- Rear wall of a small drawer that slides in a wooden case. It also carries the turn button that stops the drawer being pulled out by accident.
- Datum: mid-width, inner face, at the lower edge of the drawer's sides.
- Sides: outer faces at x = ±188.75, with three dovetails each at z = 26, 56 and 86, 12 long, 13.8 wide at the tip and 5 thick. Their roots have 2.2 rounds.
- Bottom: 6 mm sheet at z = 8, reaching x = ±181.25 and 4.5 into this wall.
- Overhead: a fixed block with its underside at z = 105, which the wall must pass under, and the case's top at z = 114.
- Button: 12 thick, on the inner face. It reaches 24 above its pivot when upright and 10 when turned flat. Upright it must overlap the block by 6 or more; flat it must clear.
- Its 4.2 x 25 screw spends 12.7 in button and washer.
- The case's rear panel is 25 behind the inner face.
- Quantity: 900 a year.

The height comes from the block. At 101 the wall passes 4 beneath it, which also covers 1.4 of seasonal swelling. The pivot then sits 13 below the top edge, at z = 88. Upright, the button reaches 112: it overlaps the block by 7 and stays 2 under the case's top. Turned flat, it reaches 98, below the wall's own edge, and the drawer comes out.

The wall is maple, 377.5 x 16, with the grain across the drawer, and routed from its inner face. At 16 thick, it keeps 4 of wood behind the 12 mm tails, so the sockets are half-blind and the outer face stays whole. The sockets' mouths are chamfered to clear the tails' round roots.

The bottom's groove is 5 deep and stopped at both ends, leaving 11 of wood. The screw has 12.3 of thread left for the wall, so its 3 mm pilot is 12.8 deep and stops 3.2 short of the outer face. The tip stays inside the wall, which itself stands 9 clear of the rear panel. The top edges are eased to 1.5 for the fingers.

The part in OpenSCAD (millimetres):

```openscad
// Small back.

$fn = 96;
eps = 0.01;

PLY_GROOVE = 6.4; // takes the thickest sheet that is sold as 6
PLAY = 0.5;
SIDE_PLAY = 0.75;
STOP_PAN_LENGTH = 25;
STOP_PAN_PILOT = 3;
WAVE_GAP = 0.7;
TAIL_D = 14;
TAIL_SLOPE = 8;
TAIL_L = 12;
TAIL_ROOT_R = 2.2; // left by the router
EASE_R = 1.5;
WALL = 16;
SMALL_WALL = 12;
SMALL_FLOOR = 8;
STOP_T = 12;
STOP_PIVOT = 13;
STOP_RISE = 11;
BAY_W = 379;
BAY_H = 114;

// Heights count from the lower edge of the sides.
width = BAY_W - 2 * SIDE_PLAY;
back_h = BAY_H - STOP_RISE - 2;
tails = [26, 56, 86];
groove = SMALL_WALL / 2 - 1;
bottom_w = width - 2 * (SMALL_WALL - groove + PLAY);
tail_t = SMALL_WALL - TAIL_D / 2;

function root_width(length, slope) = TAIL_D - 2 * length * tan(slope);

// round-ended slot along x, with its end centres `spread` apart
module slot(spread, h, d1, d2) {
    hull()
        for (s = [-1, 1])
            translate([s * spread / 2, 0, 0])
                cylinder(h = h, d1 = d1, d2 = d2);
}

// inner face at y = 0, with half-blind sockets and a stopped groove for the bottom
module bottom_groove() {
    translate([0, eps, SMALL_FLOOR + PLY_GROOVE / 2])
        rotate([90, 0, 0])
            slot(bottom_w, groove + eps, PLY_GROOVE, PLY_GROOVE);
}

// round-ended sockets, widening from the inner face to their tips
places = [for (s = [-1, 1], z = tails) [s * width / 2, z]];

module sockets() {
    for (p = places)
        translate([p[0], eps, p[1]])
            rotate([90, 0, 0])
                slot(2 * tail_t, TAIL_L + eps,
                     root_width(TAIL_L + eps, TAIL_SLOPE), TAIL_D);
}

// a chamfer clears the tails' roots
root_d = root_width(TAIL_L, TAIL_SLOPE) + 2 * TAIL_ROOT_R;

module root_chamfers() {
    for (p = places)
        translate([p[0], eps, p[1]])
            rotate([90, 0, 0])
                slot(2 * (tail_t - PLAY), TAIL_ROOT_R + eps,
                     root_d + 2 * eps, root_d - 2 * TAIL_ROOT_R);
}

// pilot hole for a screw that first passes through the stop
module stop_pilot() {
    translate([0, eps, back_h - STOP_PIVOT])
        rotate([90, 0, 0])
            cylinder(h = STOP_PAN_LENGTH - (STOP_T + WAVE_GAP) + 0.5 + eps,
                     d = STOP_PAN_PILOT);
}

// board with both upper long edges eased
module board() {
    rotate([90, 0, 90])
        linear_extrude(height = width, center = true)
            hull() {
                translate([-WALL, 0])
                    square([WALL, back_h - EASE_R]);
                for (y = [-WALL + EASE_R, -EASE_R])
                    translate([y, back_h - EASE_R])
                        circle(r = EASE_R);
            }
}

module back() {
    difference() {
        board();
        bottom_groove();
        sockets();
        root_chamfers();
        stop_pilot();
    }
}

back();
```
